Half of a robot's low chassis needs a removable cover. x = 0 is mid-length, y = 0 the centreline and z = 0 the seating face.
- It covers the chassis from x = 0, where the other half begins, to the end at x = 356.
- Flanges along both sides start at y = ±200, with M3 threads in or under them at x = 100, 256 and 340, y = ±208.
- A column stands at each side, out to x = 60 and from y = ±150 outward.
- A laser scanner 60 mm across stands at x = 311, y = −165. It rises to z = 18 and looks out in all directions from z = 4 upward.
- The cover must come off without moving the scanner.
- Someone may lean on it with 100 N.
- One per robot, 100 a year.

The scanner leaves only 4 mm of height. A 3 mm sheet stays 1 mm below its view, but an ordinary M3 button head on top would stand in it, so all six screws are countersunk.

A hand's 100 N in the middle of the 400 mm span bends a strip 350 mm wide by about 2.4 mm, at 19 MPa. That is acceptable for a cover. Aluminium keeps it light to lift. It is cut by laser, countersunk and powder coated, with no folds.

The sheet is 432 mm wide. Next to the columns it narrows to 296 mm, which leaves 2 mm on each face, and it stops 0.3 mm short of mid-length. The scanner passes through a 62 mm hole with 1 mm all round, so the lid lifts straight over it.

The part in build123d (millimetres):

```python
"""Mirrored lid. Its seating face, z = 0 in the brief, lies at z = 130 here."""

from build123d import *

M25, M3, M4, M5, M6, M10 = 2.5, 3, 4, 5, 6, 10
CLEAR = {M25: 2.9, M3: 3.4, M4: 4.5, M5: 5.5, M6: 6.6, M10: 10.5}  # ISO 273
SUNK_HEAD = {M3: 6.72, M4: 8.96}  # ISO 10642
BASE_X = 356
BASE_TOP = 130
CASTOR_X = 311
LID_Y = 216
LID_T = 3
LID_SEAM = 0.6
LID_BOLT_Y, LID_BOLTS = 208, (100, 256, 340)
SCANNERS = [(CASTOR_X, 165), (-CASTOR_X, 165)]
SCANNER_D = 60
COLUMN_X = 60
COLUMN_Y = 150
UP, DOWN = (Align.CENTER, Align.CENTER, Align.MIN), (Align.CENTER, Align.CENTER, Align.MAX)
CUT = Mode.SUBTRACT


def rods(d, z0, z1, spots=((0, 0),), frame=Location(), mode=Mode.ADD):
    """Cylinders from z0 to z1 at the spots of a frame."""
    with Locations(*(frame * Pos(x, y, min(z0, z1)) for x, y in spots)):
        Cylinder(d / 2, abs(z1 - z0), align=UP, mode=mode)


def holes(d, z0, z1, spots=((0, 0),), frame=Location()):
    rods(d, z0, z1, spots, frame, CUT)


def countersinks(size, z, depth, spots, frame=Location()):
    """Holes for ISO 10642 screws, from the face at z downward."""
    with Locations(*(frame * Pos(x, y, z) for x, y in spots)):
        Cone(0, SUNK_HEAD[size] / 2, SUNK_HEAD[size] / 2, align=DOWN, mode=CUT)
    holes(CLEAR[size], z - depth, z, spots, frame)


def outline(points, plane=Plane.XY):
    """A sketch through the points; a third number rounds that corner."""
    with BuildSketch(plane) as sketch:
        area = sum(a[0] * b[1] - a[1] * b[0] for a, b in zip(points, [*points[1:], points[0]]))
        Polygon(*[p[:2] for p in (points if area > 0 else points[::-1])], align=None)
        for p in points:
            if len(p) > 2:
                fillet(sketch.vertices().sort_by_distance((p[0], p[1], 0))[0], p[2])
    return sketch.sketch


LID_SPOTS = [(x, y) for x in LID_BOLTS for y in (-LID_BOLT_Y, LID_BOLT_Y)]
way = -1

notch = (COLUMN_X + 2, COLUMN_Y - 2, 3)
edge = [(LID_SEAM / 2, notch[1], 2), notch, (notch[0], LID_Y, 2), (BASE_X, LID_Y, 3)]
with BuildPart() as sheet:
    extrude(outline(edge + [(x, -y, r) for x, y, r in edge[::-1]], Plane.XY.offset(BASE_TOP)), amount=LID_T)
    countersinks(M3, BASE_TOP + LID_T, LID_T, LID_SPOTS)
    holes(SCANNER_D + 2, BASE_TOP, BASE_TOP + LID_T, [(SCANNERS[0][0], way * SCANNERS[0][1])])

result = sheet.part
```
